Please design the lid for the control box of a tug. It keeps dust and fingers out and comes off for service.

The box is a folded steel pan, 496 mm wide and 246 high outside, open to the front. Each of its sides has two M4 threads, 80 mm above and below mid-height and 11 mm behind the rim. Buttons on top and a key switch in one side begin 58 mm behind the rim and must stay free. The lid carries nothing. Both parts are powder-coated, and the lid must still slip on by hand.

300 a year.

A flat plate would need a flange inside the box to screw to. A shallow pan that slips over the rim uses the threads in the box's sides and covers the joint against dust. At its four front corners the folds stop 2.4 mm short, and each notch, left open, would lead over the rim into the box through gaps of about 1 mm. So after coating, each notch is filled with a dab of polyurethane sealant, kept flush inside so that the rim stays clear. The seams behind them are no wider than the gap round the box, and need none.

It is folded from 1.2 mm DC01, 499 × 249 mm outside. That leaves 0.3 mm to the box on every side before coating; two coats of 80 µm use about half of it. The sides are 22 mm deep and overlap the box by nearly 20, far short of the buttons.

The screw holes are 4.5 mm, 13.4 mm behind the lid's front. This holds the front 1.2 mm off the box's rim, so the rim doesn't ride on the inside radius of the folds. Four M4 screws from the sides hold it, and the front stays plain.

The part in build123d (millimetres):

```python
"""Box lid. Its screws go in from the sides, where a driver reaches them on the tug.

z = 0 is the outside of its front, and z runs toward the box's back.
"""

from build123d import *

SIDES = (-1, 1)
CLEAR = {3: 3.4, 4: 4.5, 5: 5.5, 6: 6.6, 8: 9}  # clearance holes
BOX_T = 1.2
BOX_W = 496
BOX_H = 246
BOX_D = 148
LID_GAP, LID_D, LID_SCREW_Z, LID_SCREW_IN = 0.3, 22, 80, 11
FOOT = (Align.CENTER, Align.CENTER, Align.MIN)
CUT = Mode.SUBTRACT
X = Vector(1, 0, 0)
Z = Vector(0, 0, 1)


def block(x, y, z, mode=Mode.ADD):
    """A box between two values on each axis."""
    with Locations((sum(x) / 2, sum(y) / 2, sum(z) / 2)):
        Box(abs(x[1] - x[0]), abs(y[1] - y[0]), abs(z[1] - z[0]), mode=mode)


def pegs(d, starts, way, length, mode=Mode.ADD):
    """Cylinders from each start along one way."""
    with Locations(*[Plane(origin=start, z_dir=way) for start in starts]):
        Cylinder(d / 2, length, align=FOOT, mode=mode)


def holes(d, starts, way, depth):
    """Holes from each start along one way."""
    pegs(d, starts, way, depth, CUT)


def strip(points, t, radii, plane):
    """The section of bent sheet: one face runs through the points, the metal lies to its left, and each corner has an inside radius."""
    points = [Vector(p) for p in points]
    ways = [(b - a).normalized() for a, b in zip(points, points[1:])]
    lefts = [Z.cross(w) for w in ways]
    mitres = [lefts[0], *[(a + b) / (1 + a.dot(b)) for a, b in zip(lefts, lefts[1:])], lefts[-1]]
    other = [p + m * t for p, m in zip(points, mitres)]
    radii = radii if isinstance(radii, tuple) else (radii,) * (len(points) - 2)
    with BuildSketch(plane) as s:
        Polygon(*[(p.X, p.Y) for p in points + other[::-1]], align=None)
        for k, r in enumerate(radii, 1):
            inside, outside = (other[k], points[k]) if ways[k - 1].cross(ways[k]).Z > 0 else (points[k], other[k])
            fillet(s.vertices().sort_by_distance(outside)[0], r + t)
            fillet(s.vertices().sort_by_distance(inside)[0], r)
    return s.sketch


def pan(w, h, depth, t):
    """A sheet with four sides folded up along z at a radius of one thickness; the sides meet corner to corner."""
    with BuildPart() as p:
        for plane, across, along in ((Plane.XZ, w, h), (Plane.YZ, h, w)):
            section = strip([(-across / 2, depth), (-across / 2, 0), (across / 2, 0), (across / 2, depth)], t, t, plane)
            extrude(section, along / 2 - 2 * t, both=True)
        for s in SIDES:
            block((s * w / 2, s * (w / 2 - t)), (t + 0.2 - h / 2, h / 2 - t - 0.2), (2 * t, depth))
            block((t + 0.2 - w / 2, w / 2 - t - 0.2), (s * h / 2, s * (h / 2 - t)), (2 * t, depth))
    return p.part


LID_W, LID_H = (v + 2 * (BOX_T + LID_GAP) for v in (BOX_W, BOX_H))
LID_FRONT = BOX_D + 2 * BOX_T

with BuildPart() as p:
    add(pan(LID_W, LID_H, LID_D, BOX_T))  # after coating, the notches at its front corners are filled with polyurethane sealant, flush inside
    holes(CLEAR[4], [(-LID_W, k * LID_SCREW_Z, LID_FRONT - BOX_D + LID_SCREW_IN) for k in SIDES], X, 2 * LID_W)

result = p.part
```
